- Function: carries two feet of a screw compressor across a chiller's skid. Two of the four in each unit also carry one end of the evaporator.
- Ends: the flat backs of two skid rails, 2,130 mm apart. The top is flush with the rails, 200 mm above the slab.
- Compressor feet: M16 bolts at y = -900 and -500 mm from the skid's middle, on rubber pads of 64 mm diameter, up to 6 kN each with jolts on the truck.
- Evaporator saddle: M16 bolts at y = 30 and 470 on the same line, 8.6 kN each in the same jolts. The saddle's upright web stands 50 mm to one side of that line.
- Two sump cables are tied down near y = -620 and -810. Cable trays lie on top at y = -290 to -60 and 520 to 660.
- Outdoors; 240 a year, all alike.

On the truck, the feet and saddle bend the member most at y = 30, with 9.3 kN m. A 160 x 65 x 9 mm channel has 92 cm³ left beside the 17.5 mm hole there, so the stress is about 101 MPa, against 235 MPa for S235.

The 65 mm flange just holds a 64 mm pad, with the bolts on its middle line.

A channel twists unless its load passes through the shear centre, which here lies about 17 mm behind the channel's back. With the back turned toward the saddle's web, that point is 49 mm from the bolt line, almost exactly under the evaporator's load. The compressor's feet bear on the bolt line itself, so their 12 kN still twists each member, with 0.59 kN m. The nearer welded end takes 0.49 kN m of that, which makes at most 66 MPa of shear in the 9 mm walls. With 13 MPa from the upright load it comes to 79 MPa, against about 135 MPa for S235 in shear.

It is sawn to 2,130 mm and drilled. All four get every hole, so none can be welded into the wrong place. Two 6.5 mm holes near the flange's edge take the cable ties.

The model, in FreeCAD:

```python
"""Cross member. Carries a pair of compressor feet; two of them also carry the evaporator."""

import FreeCAD as App
import Part
from FreeCAD import Vector

WIDTH = 2280
SIDE = WIDTH / 2
SKID_FLANGE = 75
SKID_INSIDE = SIDE - SKID_FLANGE
CROSS_HIGH, CROSS_FLANGE, CROSS_WALL = 160, 65, 9
COMPRESSOR_Y = -700
FOOT_Y = 200
EVAP_Y = 250
SADDLE_BOLT = 220
SUMP_TIE_Y = (80, -110)
Z = Vector(0, 0, 1)
BOTH = (1, -1)


def holes(d, mouths, way, depth):
    return [Part.makeCylinder(d / 2, depth, mouth, way) for mouth in mouths]


def channel(high, flange, wall, length):
    """A rolled channel along -y: its back on the z axis, its top on the x axis."""
    corners = [(0, 0), (flange, 0), (flange, -wall), (wall, -wall), (wall, wall - high), (flange, wall - high), (flange, -high), (0, -high)]
    profile = Part.makePolygon([Vector(x, 0, z) for x, z in corners + corners[:1]])
    return Part.Face(profile).extrude(Vector(0, -length, 0))


def make_bay_member():
    member = channel(CROSS_HIGH, CROSS_FLANGE, CROSS_WALL, 2 * SKID_INSIDE)
    return member.translated(Vector(-CROSS_FLANGE / 2, SKID_INSIDE, 0))


def member_bolts():
    return [Vector(0, y + s * half, 0) for y, half in ((COMPRESSOR_Y, FOOT_Y), (EVAP_Y, SADDLE_BOLT)) for s in BOTH]


def member_ties():
    return [Vector(CROSS_FLANGE / 2 - 10, COMPRESSOR_Y + y, 0) for y in SUMP_TIE_Y]


member = make_bay_member()
member = member.cut(holes(17.5, member_bolts(), -Z, CROSS_WALL))
member = member.cut(holes(6.5, member_ties(), -Z, CROSS_WALL))

result = member
Part.show(result)
```
